- A ring is needed round the reducer that turns a robot's forearm. It covers the joint and ends the turn at both sides.
- Datum: the housing's face and the reducer's axis. Four M4 threads on a 97 mm circle, at 45° to the upright.
- Reducer: flange 84 mm across and 7 mm thick, with M3 cap screws on a 74 mm circle; then a body of 64 mm, 17 mm high.
- The forearm's face turns 21 mm above the datum. A boss of 62 mm reaches 3.5 mm down from it.
- A 10 mm steel pin in the forearm, 48.5 mm from the axis and upright at zero, reaches down to 10.5 mm. It turns 160° each way, and must meet a rubber pad of 14 by 7.5 by 10 mm about 2° later, with up to 43 N m.
- Opposite the pin, the forearm has a notch for a 4 mm zero-setting key, from 51 mm radius outward.
- Mist and dust; 300 a year.

The pin's travel is nearly a full circle, so the stop becomes a track in the ring's end face. I turn the ring from 6061, 117 mm across and 20 mm long, which leaves 1 mm to the forearm, and mill the track 11 mm wide and 10 mm deep.

Each end of the track opens into a pocket for a pad. The pocket is wider than the track, so the pad can't slide out along it, and the forearm's face keeps it from lifting. At 43 / 0.0485 = 890 N the pin presses on the pad with about 9 MPa.

The threads lie on the track's own circle. I sink the M4 heads below its floor, and the pin passes over them.

Inside, the bore steps from 84.1 mm round the flange to 80.5 over the screw heads and 65 round body and boss. A key notch 2.5 mm deep lies between the two pockets.

CAD program (FreeCAD, mm):

```python
"""Collar. z = 0 lies on the housing's face, and x points upright, to the pin at zero."""

from math import cos, degrees, dist, radians, sin
import FreeCAD as App
import Part
from FreeCAD import Vector

J4_RANGE = 160
LEAD = 0.5  # lead-in chamfer, and the break on a cut edge that a hand meets
CLEAR = {3: 3.4, 4: 4.5, 5: 5.5, 6: 6.6, 8: 9}
HEAD = {3: 5.5, 4: 7, 5: 8.5, 6: 10, 8: 13}  # ISO 4762
SINK = {3: 6, 4: 8, 5: 10, 6: 11, 8: 15}
NOTCH_W, NOTCH_L, NOTCH_DEPTH = 4, 10, 2.5  # a 4 mm key slides into this notch and the forearm's when the axis stands at zero
HOLLOW_FLANGE = 84
HOLLOW_THICK = 7
HOLLOW_BODY = 64
HOLLOW_MOUNT = (74, 12, 3)
OVERRUN = 2
STOP_PIN = 10
STOP_PAD = (14, 7.5)
TRACK_W = 11
TRACK_DEPTH = 10
COLLAR_D, COLLAR_L = 117, 20
COLLAR_PCD, COLLAR_GRIP = 97, 5.5  # the screws lie under the stop track
J4_NOTCH_R = 53


def polar(r, angle, z=0):
    return Vector(r * cos(radians(angle)), r * sin(radians(angle)), z)


def ring(z, circle, count, start=0):
    return [polar(circle / 2, start + 360 * k / count, z) for k in range(count)]


def sunk(spots, m, depth, sink):
    """Clearance holes, with counterbores for the heads."""
    holes = []
    for spot in spots:
        holes.append(Part.makeCylinder(SINK[m] / 2, sink, spot - Vector(0, 0, sink)))
        holes.append(Part.makeCylinder(CLEAR[m] / 2, depth - sink, spot - Vector(0, 0, depth)))
    return holes


def broken(profile):
    """A profile's points; a corner given as (r, z, c) is chamfered by c."""
    points = []
    for k, (r, z, *c) in enumerate(profile):
        for other in (profile[k - 1], profile[(k + 1) % len(profile)]) if c else ():
            f = c[0] / dist((r, z), other[:2])
            points.append((r + (other[0] - r) * f, z + (other[1] - z) * f))
        points += [] if c else [(r, z)]
    return points


def turned(profile):
    points = [Vector(r, 0, z) for r, z in broken(profile)]
    face = Part.Face(Part.makePolygon(points + points[:1]))
    return face.revolve(Vector(0, 0, 0), Vector(0, 0, 1), 360)


def pocket(edges, depth):
    """A solid that reaches from z = 0 down to the depth."""
    face = Part.Face(Part.Wire([edge.toShape() for edge in edges]))
    return face.translated(Vector(0, 0, -depth)).extrude(Vector(0, 0, depth))


def slot(length, width):
    x, y = (length - width) / 2, width / 2
    return [
        Part.LineSegment(Vector(-x, -y, 0), Vector(x, -y, 0)),
        Part.Arc(Vector(x, -y, 0), Vector(length / 2, 0, 0), Vector(x, y, 0)),
        Part.LineSegment(Vector(x, y, 0), Vector(-x, y, 0)),
        Part.Arc(Vector(-x, y, 0), Vector(-length / 2, 0, 0), Vector(-x, -y, 0)),
    ]


def track(r, start, end, width):
    """A slot along a circle, with round ends."""
    inner, outer, middle = r - width / 2, r + width / 2, (start + end) / 2
    start_tip = polar(r, start) + polar(width / 2, start - 90)
    end_tip = polar(r, end) + polar(width / 2, end + 90)
    return [
        Part.Arc(polar(outer, start), polar(outer, middle), polar(outer, end)),
        Part.Arc(polar(outer, end), end_tip, polar(inner, end)),
        Part.Arc(polar(inner, end), polar(inner, middle), polar(inner, start)),
        Part.Arc(polar(inner, start), start_tip, polar(outer, start)),
    ]


def put(shape, z, r=0, angle=0):
    """Moves a shape out to radius r at an angle, and up to z."""
    place = App.Placement(polar(r, angle, z), App.Rotation(Vector(0, 0, 1), angle))
    return shape.transformed(place.toMatrix())


def notch_at(z, r, angle):
    """A zero notch that runs outward from radius r."""
    return put(pocket(slot(NOTCH_L, NOTCH_W), NOTCH_DEPTH), z, r + NOTCH_L / 2, angle)


def stop_track(z, r, travel):
    """The stop pin's track in a face, with a pad at each end. The pads' pockets are wider than the track, and the next link's face shuts them"""
    end = travel + OVERRUN + degrees((STOP_PIN + STOP_PAD[1]) / 2 / r)
    way_end = end - degrees((TRACK_W - STOP_PAD[1] + 1) / 2 / r)
    way = put(pocket(track(r, -way_end, way_end, TRACK_W), TRACK_DEPTH), z)
    pads = [put(pocket(slot(*STOP_PAD), TRACK_DEPTH), z, r, s * end) for s in (-1, 1)]
    return [way, *pads]


COLLAR_HEADS = (HOLLOW_MOUNT[0] + HEAD[3]) / 2 + 0.5, HOLLOW_THICK + 4  # the room for the reducer's screws
COLLAR_PROFILE = [(HOLLOW_FLANGE / 2 + 0.05, 0, LEAD), (COLLAR_D / 2, 0, LEAD), (COLLAR_D / 2, COLLAR_L, LEAD), (HOLLOW_BODY / 2 + 0.5, COLLAR_L, LEAD),
                  (HOLLOW_BODY / 2 + 0.5, COLLAR_HEADS[1]), COLLAR_HEADS, (COLLAR_HEADS[0], HOLLOW_THICK + LEAD), (HOLLOW_FLANGE / 2 + 0.05, HOLLOW_THICK + LEAD)]
J4_TRACK = stop_track(COLLAR_L, COLLAR_PCD / 2, J4_RANGE)
COLLAR_NOTCH = notch_at(COLLAR_L, J4_NOTCH_R, 180)
COLLAR_HOLES = sunk(ring(COLLAR_L, COLLAR_PCD, 4, 45), 4, COLLAR_L, COLLAR_L - COLLAR_GRIP)

collar = turned(COLLAR_PROFILE)
for tool in [*J4_TRACK, COLLAR_NOTCH, *COLLAR_HOLES]:
    collar = collar.cut(tool)

result = collar.removeSplitter()
Part.show(result)
```
